- Holds the seat ring of a microscope's viewing head in the top of the arm.
- Datum: optical axis x = y = 0, x toward the operator; z = 0 on the floor of the arm's pocket.
- Pocket: 7 deep, rear edge at x −60, sides at y ±74.5, front bowed with radius 380 to x 72.5, corners 3. Its floor is open inside y ±64 and behind x 59.
- M4 threads in the floor at (−39, ±68.5), (43, −68.5) and (55, 68.5).
- Pin hole: 2.5 mm, through the plate at (4, 70.5). It lies over the mouth of the analyzer slot, where the floor is cut away between x ±18 out to y 74.5.
- Seat ring, fitted from below: 81.94 mm spigot, 100 mm flange, four M3 clearance holes on a 91 mm circle at 45° to the axes.
- A clamp screw leaves the ring toward −y at x 0, z 4. Its outer end is 4.8 mm thick and is reached with a hex key through a groove in the arm, 10 wide with its floor at z 1.5.
- Load: 6 kg head, hanging on the ring.
- Quantity: 600 a year. Top face visible, wiped with alcohol.

This plate fills the pocket flush and carries the ring from above. It is milled from 6061 plate, because the ring needs a true bore: 82 mm, 0.06 mm wider than the spigot. Paint covers the visible face.

The 7 mm of thickness is used from both sides. From above, the M4 heads are sunk 4.5 mm, which hides them 0.5 mm below the surface and leaves 2.5 mm under them. From below, the ring's M3 threads are blind, so the top stays closed over them. Each carries 59 N / 4 = 15 N before any offset of the head. The pin hole does go right through: with no pin in it, alcohol can run into the analyzer slot. So a pin must be glued in, and must not stand out below, where the analyzer slides. The seam at the side is open to the slot as well, between x ±18, so the cloth may be damp with alcohol but not dripping.

A groove 10 mm wide and 5.5 mm deep continues the arm's, for the clamp screw and its key. Its floor lies 2.5 mm below the screw's axis, which just clears the 4.8 mm end. The 1.5 mm left underneath keeps the light path shut.

The outline follows the pocket with a seam of 0.4 mm at the sides and rear.

CAD program (CadQuery, mm):

```python
"""Head plate."""

from math import sqrt
import cadquery as cq

PITCH = {2: 0.4, 2.5: 0.45, 3: 0.5, 4: 0.7, 5: 0.8, 6: 1, 8: 1.25}
CLEAR = {2: 2.4, 2.5: 2.9, 3: 3.4, 4: 4.5, 5: 5.5, 6: 6.6, 8: 9}
CAP_HEAD = {2: 3.8, 2.5: 4.5, 3: 5.5, 4: 7, 5: 8.5, 6: 10, 8: 13}
COUNTERBORE = {m: head + (0.5 if m < 4 else 1) for m, head in CAP_HEAD.items()}
SEAM = 0.4
NOSE_X = 77
NOSE_R = 380
REBATE_HALF = 74.5
HEAD_PLATE_X = -60
HEAD_PLATE_T = 7
HEAD_PLATE_SCREWS = [(43, -68.5), (55, 68.5), (-39, -68.5), (-39, 68.5)]
HEAD_RING_D = 82
KEY_GROOVE_W, KEY_GROOVE_DEPTH, KEY_GROOVE_R, HEAD_PIN_HOLE = 10, 5.5, 4, (4, 70.5)
HEAD_RING_SCREW_R = 45.5

# A plan that is square at one end and an arc at the other.
back = HEAD_PLATE_X + SEAM
half = REBATE_HALF - SEAM
apex = NOSE_X - 4.5 - 2 * SEAM
sag = NOSE_R - sqrt(NOSE_R**2 - half**2)

plate = (
    cq.Workplane("XY")
    .moveTo(back, -half)
    .lineTo(apex - sag, -half)
    .threePointArc((apex, 0), (apex - sag, half))
    .lineTo(back, half)
    .close()
    .extrude(HEAD_PLATE_T)
    .edges("|Z")
    .fillet(3)
)

ring_opening = cq.Workplane("XY").circle(HEAD_RING_D / 2).extrude(HEAD_PLATE_T)

key_groove = (
    cq.Workplane("XZ", origin=(0, -35, HEAD_PLATE_T - KEY_GROOVE_DEPTH))
    .rect(KEY_GROOVE_W, 2 * (KEY_GROOVE_DEPTH + 6))
    .extrude(45)
    .translate((0, 0, KEY_GROOVE_DEPTH + 6))
    .edges("|Y")
    .fillet(KEY_GROOVE_R)
)

result = (
    plate.cut(ring_opening)
    .cut(key_groove)
    .faces(">Z")
    .workplane(origin=(0, 0, 0))
    .pushPoints(HEAD_PLATE_SCREWS)
    .cboreHole(CLEAR[4], COUNTERBORE[4], 4.5)
    # Blind threads, with the core hole three pitches deeper.
    .faces("<Z")
    .workplane(origin=(0, 0, 0))
    .polarArray(HEAD_RING_SCREW_R, 45, 360, 4)
    .cboreHole(3 - PITCH[3], 3, 4.2, 4.2 + 3 * PITCH[3])
    .faces(">Z")
    .workplane(origin=(0, 0, 0))
    .pushPoints([HEAD_PIN_HOLE])
    .hole(2.5)
)
```
